Behind the track of a taping machine lies a loading table of 1.5 mm sheet, and its rear edge needs holding up against a leaning hand of 80 N. From the inner face of the rail that carries the table's front, the rail is 25 mm wide, the table ends at 134 mm, and the flat deck below reaches to 131 mm; the table's underside is 27 mm above the deck, and lengthwise it runs from 84 mm left to 388 mm right of the base's middle. The flat deck ends 343 mm right of that middle. It has two M4 threads for this part, 102 mm from the rail's inner face, at 31 and 236 mm right; the table has two 4.5 mm holes, 126 mm from that face, at 39 mm left and 301 mm right. This part stays hidden under the table and touches neither tape nor components; the order is for 150 a year, with no money for press tools.

A long edge has to be held 27 mm above a flat deck, which a Z-section does with two bends. It is laser-cut and folded from 1.5 mm DC01 sheet, 399 mm long. It touches neither tape nor components, so powder-coated steel is enough.

The upper flange is 20 mm wide and ends level with the table's rear edge, so no strip of thin sheet overhangs it to the rear. The foot points the other way, toward the rail. There it stands on the deck, and its two screws can be driven straight down before the table goes on. Two clinch nuts in the upper flange take the table's screws from above, so no loose nut has to be held under the table.

A leaning hand loads only about 100 mm of the length, which has a section modulus of 100 mm × (1.5 mm)² / 6 = 37.5 mm³. With 80 N at the very edge, the bending stress in the web is 80 N × 20.75 mm / 37.5 mm³ = 44 MPa, well under the 140 MPa from which DC01 may yield.

CAD program (CadQuery, mm):

```python
"""Table support. Origin: on the deck, under the back of the web, 114 mm behind the rail's inner face and at the middle of the base; x points right, y to the rear."""

import cadquery as cq

CLEAR = {3: 3.4, 4: 4.5, 5: 5.5, 6: 6.6}
CLINCH = {3: (4.2, 6.3, 1.5), 4: (5.4, 7.9, 2)}  # clinch nuts: hole, body, height
RAIL_H = 27
TABLE_T = 1.5
SUPPORT_X0 = -66
SUPPORT_X1 = 333
SUPPORT_FLANGE = 20
SUPPORT_FOOT_X, SUPPORT_TOP_X, SUPPORT_HOLE = (31, 236), (-39, 301), 12


def drill(points, z, d, depth):
    """Cutters for holes going up from height z."""
    return cq.Workplane("XY", origin=(0, 0, z)).pushPoints(points).circle(d / 2).extrude(depth)


high = RAIL_H - TABLE_T
inner = TABLE_T  # bend radii
outer = inner + TABLE_T

part = (
    cq.Workplane("YZ", origin=(SUPPORT_X0, 0, 0))
    .moveTo(-SUPPORT_FLANGE, 0)
    .lineTo(-outer, 0)
    .tangentArcPoint((0, outer), relative=False)
    .lineTo(0, high - inner)
    .tangentArcPoint((inner, high), relative=False)
    .lineTo(SUPPORT_FLANGE, high)
    .lineTo(SUPPORT_FLANGE, RAIL_H)
    .lineTo(inner, RAIL_H)
    .tangentArcPoint((-TABLE_T, RAIL_H - outer), relative=False)
    .lineTo(-TABLE_T, outer)
    .tangentArcPoint((-outer, TABLE_T), relative=False)
    .lineTo(-SUPPORT_FLANGE, TABLE_T)
    .close()
    .extrude(SUPPORT_X1 - SUPPORT_X0)
)
part = part.cut(drill([(x, -SUPPORT_HOLE) for x in SUPPORT_FOOT_X], 0, CLEAR[4], TABLE_T))
part = part.cut(drill([(x, SUPPORT_HOLE) for x in SUPPORT_TOP_X], high, CLINCH[4][0], TABLE_T))  # for clinch nuts

result = part
```
